- Function: the layer between a metal foot plate and a 3 mm rubber tread in a walking exoskeleton. It houses the foot's load sensors.
- Origin: the foot's inner edge, at the ankle's height along the foot; x outward, y to the rear.
- Tread outline, about 1.5 mm outside a plate that spans x = −2 to 144 and y = −220 to 88. This layer must back it out to its edge.
- Two sensors, 40 mm across and 2 mm thick, bonded to the plate at (56, −150) and (56, 36).
- Their 1.8 mm lead runs from the toe sensor to the heel sensor, then to a 10 mm hole in the plate at (112, 46).
- One foot at times carries 1,285 N, and the sensors must pick up that load.
- 200 a year, for both feet.

The sensors are 2 mm thick, so the layer is 2 mm too and the tread lies flat across both. It is foam because foam yields under load: the stiffer sensors then take their share of the 1,285 N. A solid sheet of that thickness would carry the foot past them.

The nests are 41 mm across, which leaves 0.5 mm all round for placing. A 4 mm slot joins them for the lead, and a 5 mm slot runs on from the heel to the hole in the plate. Both are wider than the 1.8 mm lead, so it lies loose and is not pinched when the foam spreads.

Every cut goes right through. The piece is made in one stroke from sheet, and turned over it fits the other foot.

The model, in CadQuery:

```python
"""Midsole."""

import math
import cadquery as cq

SENSOR_T = 2
TOE, HEEL = -220, 88
SOLE_W, FOOT_MID = 144, 56                # across the foot plate from its inner edge
FOOT_SENSORS = (-150, 36)
FOOT_SENSOR_D = 40
SENSOR_WAY = (112, 46)


def outline(*points):
    """A closed wire through corners (x, y, radius), counter-clockwise."""
    corners = [cq.Vector(x, y) for x, y, _ in points]
    turns = []
    for k, (_, _, r) in enumerate(points):
        corner = corners[k]
        way = (corner - corners[k - 1]).normalized()
        onward = (corners[(k + 1) % len(corners)] - corner).normalized()
        back = r * math.tan(way.getAngle(onward) / 2)
        turns.append((corner - way * back, corner + onward * back))
    start = turns[-1][1]
    wire = cq.Workplane("XY").moveTo(start.x, start.y)
    for come, leave in turns:
        wire = wire.lineTo(come.x, come.y).tangentArcPoint((leave.x, leave.y), relative=False)
    return wire.close()


def slot(a, b, width, height):
    dx, dy = b[0] - a[0], b[1] - a[1]
    return (
        cq.Workplane("XY")
        .center((a[0] + b[0]) / 2, (a[1] + b[1]) / 2)
        .slot2D(math.hypot(dx, dy) + width, width, math.degrees(math.atan2(dy, dx)))
        .extrude(height)
    )


def sole_edge(grow=0):
    """The sole from the ankle round the heel and the toe, with x across from its inner edge and y to the rear."""
    return [(SOLE_W + grow, 56 + grow, 12), (FOOT_MID + 42 + grow, HEEL + grow, 26), (FOOT_MID - 40 - grow, HEEL + grow, 26), (2 - grow, -10, 200), (-2 - grow, -150, 200), (8 - grow, TOE - grow, 40), (96 + grow, TOE - grow + 4, 50),
            (118 + grow, -150, 150), (114 + grow, -98, 40), (SOLE_W + grow, -58 - grow, 24)]


t = SENSOR_T

# nests for the toe and heel sensors and a way for their lead
toe, heel = [(FOOT_MID, y) for y in FOOT_SENSORS]
nests = cq.Workplane("XY").pushPoints([toe, heel]).circle((FOOT_SENSOR_D + 1) / 2).extrude(t)

result = (
    outline(*sole_edge(1.5))
    .extrude(t)
    .cut(nests)
    .cut(slot(toe, heel, 4, t))
    .cut(slot(heel, SENSOR_WAY, 5, t))
)
```
